Spare lead from a handheld laser welder is stored in turns on an arched saddle beside the cabinet, and this outer guard keeps the turns from sliding off as the machine is pushed about the workshop. The saddle's outer edge, to which it is permanently joined, is 2 mm thick and arched to 221 mm radius over 28° each way; its crown, the datum, stands 704 mm above the floor and 112 mm out from the hood. The conduit is about 29 mm thick and the stored lead weighs 60 N, which the saddle carries; the guard may rise to 900 mm above the floor but must end less than 114 mm below the crown, where a side panel is drawn out, and 400 are made a year.

The guard only has to stop the lead from moving outward, so a flat plate does it: 2 mm DC01, laser-cut, welded to the saddle and powder coated.

It rises 70 mm over the saddle's crown. A turn of 29 mm lies well below its edge, and a second one on top still ends 12 mm below it. It is 262 mm wide, 27 mm more than the saddle at each end, so the turns are still guarded where they start to hang. Its lower edge is 104 mm below the crown, which leaves the side panel free.

The corners are rounded to 38 mm, because the plate stands out from the cabinet where people pass and where the lead is lifted over it.

Nine radial slots of 7 x 42 mm fan out above the saddle and stay at least 1 mm clear of it. Should the lead's whole weight lean on the top edge, the metal between them sees 60 x 70 / ((207 - 9 x 7) x 2² / 6) = 44 MPa.

CAD program (OpenSCAD, mm):

```openscad
// Hanger plate. The origin is on the floor, 704 below the saddle's crown; y points up,
// and z outward from the saddle's edge.

$fn = 96;

BRACKET = 2;
HANGER_W = 262;
HANGER_Z = [600, 774];
HANGER_CORNER = 38;
SLOT_COUNT = 9;
SLOT_W = 7;
SLOT_L = 42;
SLOT_TOP_Z = 747;
SLOT_R = 350;
SLOT_STEP = 4.6;

sweep_angle = SLOT_STEP * (SLOT_COUNT - 1);

module rounded_rectangle(w, h, r) {
    offset(r = r)
        square([w - 2 * r, h - 2 * r], center = true);
}

module slot(l, w) {
    hull()
        for (x = [-1, 1] * (l - w) / 2)
            translate([x, 0])
                circle(d = w);
}

linear_extrude(height = BRACKET)
    difference() {
        translate([0, (HANGER_Z[0] + HANGER_Z[1]) / 2])
            rounded_rectangle(HANGER_W, HANGER_Z[1] - HANGER_Z[0], HANGER_CORNER);

        translate([0, SLOT_TOP_Z - SLOT_R])
            for (i = [0 : SLOT_COUNT - 1])
                rotate(90 - sweep_angle / 2 + i * SLOT_STEP)
                    translate([SLOT_R - SLOT_L / 2, 0])
                        slot(SLOT_L, SLOT_W);
    }
```
